Pupils pin beams to the turning face of a small geared motor, and this piece provides that face. Heights are from the motor case's front. The output shaft ends 3.6 mm up; it is 6.84 mm round with two flats 6.0 mm apart, and has a 7.0 mm retaining bead 1.1 mm below its end. A cross axle, 4.75 mm over the tips with 1.8 mm ribs, may pass right through shaft and disc. Beams pin on with 4.76 mm pins, four of them 8 mm from the axis. The motor is 23.8 mm wide, and neighbours start at 12 mm from the axis. Torque is limited to 0.12 N·m. There are two motors in each kit, so 20,000 a year.

Since beams pin directly to it, the disc is made like a beam: 7.8 mm thick, with 4.9 mm holes and 6.2 x 0.8 mm counterbores. Four holes at 8 mm radius need a diameter of about 23 mm, which leaves 1.0 mm of plastic outside each hole, but only 0.35 mm outside its counterbores, and stays inside the 12 mm limit. At full torque each pin carries 120/8/4, just under 4 N.

The back has a socket 3.4 mm deep with two flats, 0.09 mm smaller than the shaft. It is pressed on, and a groove snaps over the shaft's bead so that the disc cannot walk off. Beyond the socket a cross hole continues to the front face for the axle.

The part is ABS, injection moulded and parted at mid-thickness. Between the pin holes, blind pockets from both faces leave a 1.6 mm web, which brings the thickest lumps down from 7 to 4 mm. The four that remain, around the cross hole, may still sink a little at the front face.

The part in CadQuery (millimetres):

```python
"""Output disc. z = 0 is its mid-thickness, 4.1 above the motor case's front, and z points away from the motor.

OUTPUT_END and DISC_Z count from the motor's middle, 11.9 below that front.
"""

import math
import cadquery as cq

GRID = 8
BEAM_T = 7.8
HOLE_D, CBORE_D, CBORE_DEEP, LEAD_IN = 4.9, 6.2, 0.8, 0.1
AXLE_D, AXLE_RIB = 4.75, 1.8  # 4.8 less running play
GRIP, WAIST = 0.02, 1.0  # a cross hole is GRIP smaller along its waist and free elsewhere: 15 to 35 N by hand, 14 MPa in a bush; the cores are fitted to 0.01
DRAFT = 0.6
JOURNAL_D = 7.0
OUTPUT_END = 15.5
OUTPUT_FLATS = 6.0
DISC_D, DISC_Z, DISC_GRIP = 23, 16, 0.09
SLOPE = math.tan(math.radians(DRAFT))


def turned(*outline):
    """A solid of revolution about z from (radius, z) corners."""
    return cq.Workplane("XZ").polyline(outline).close().revolve(360, (0, 0, 0), (0, 1, 0))


def post(d, start, end, draft=DRAFT):
    """A drafted round boss or core pin along z, d across at its free end."""
    root = d / 2 + abs(end - start) * math.tan(math.radians(draft))
    return turned((0, start), (root, start), (d / 2, end), (0, end))


def pin_hole(thick=BEAM_T):
    """The counterbored pin hole through a beam, about z."""
    r, face = HOLE_D / 2, thick / 2
    floor = face - CBORE_DEEP
    half = [(r + floor * SLOPE, floor - LEAD_IN), (r + floor * SLOPE + LEAD_IN, floor), (CBORE_D / 2 - 0.02, floor), (CBORE_D / 2, face)]
    return turned((0, -face), *[(a, -z) for a, z in half[::-1]], (r, 0), *half, (0, face))


def cross(tips, rib):
    return cq.Sketch().rect(tips + 1, rib).rect(rib, tips + 1).circle(tips / 2, mode="i").clean()


def cross_seat(wider=0):
    """The section of a cross hole at its waist, or so much wider."""
    return cross(AXLE_D - GRIP + wider, AXLE_RIB - GRIP + wider)


def axle_hole(low=-BEAM_T / 2, high=BEAM_T / 2, waist=0):
    """The cross hole along z: drafted from both faces to the waist that grips, with a lead-in."""
    hole = cq.Workplane("XY", origin=(0, 0, low)).placeSketch(cross_seat()).extrude(high - low)
    for face in (low, high):
        way, deep = math.copysign(1, waist - face), max(abs(waist - face) - WAIST / 2, 0.55)
        mouth = cq.Plane(origin=(0, 0, face), xDir=(1, 0, 0), normal=(0, 0, way))
        hole = hole.union(cq.Workplane(mouth).placeSketch(cross_seat(2 * deep * SLOPE)).extrude(deep, taper=DRAFT))
        hole = hole.union(turned((0, face), (2.0, face), (1.1, face + way * 0.5), (0, face + way * 0.5)))
    return hole


def flats(wider):
    """The section of the output's end, which the disc is pressed on."""
    return (
        cq.Sketch()
        .circle((JOURNAL_D + wider) / 2 - 0.08)
        .rect(OUTPUT_FLATS + wider, JOURNAL_D + 1, angle=45, mode="i")
        .clean()
    )


def bead(d, z):
    """A ramped ring, d across at height z, that keeps a pressed piece from walking off."""
    return turned((d / 2 - 0.3, z - 0.7), (d / 2, z - 0.1), (d / 2, z + 0.1), (d / 2 - 0.3, z + 0.7))


def output_bead(wider):
    lands = cq.Workplane("XY").box(OUTPUT_FLATS - 0.4 + wider, 2 * JOURNAL_D, 4 * OUTPUT_END)
    return bead(JOURNAL_D + wider, OUTPUT_END - 1.1).intersect(lands.rotate((0, 0, 0), (0, 0, 1), 45))


def ring_of_four(tool, radius, start=0):
    """Four copies of a tool around z."""
    return cq.Workplane("XY").polarArray(radius, start, 360, 4).eachpoint(lambda loc: tool.val().moved(loc))


half, floor = BEAM_T / 2, OUTPUT_END - DISC_Z
disc = post(DISC_D - 0.1, 0, half).mirror("XY", union=True)
for way in (-1, 1):  # cored between the pin holes
    disc = disc.cut(ring_of_four(post(3.6, way * half, way * 0.8), 7.9, 45))
disc = disc.cut(ring_of_four(pin_hole(), GRID))
disc = disc.cut(
    cq.Workplane("XY", origin=(0, 0, -half)).placeSketch(flats(-DISC_GRIP)).extrude(half + floor, taper=DRAFT)
)
disc = disc.cut(output_bead(0.04).translate((0, 0, -DISC_Z)))
disc = disc.cut(axle_hole(floor, half, 0))

result = disc
```
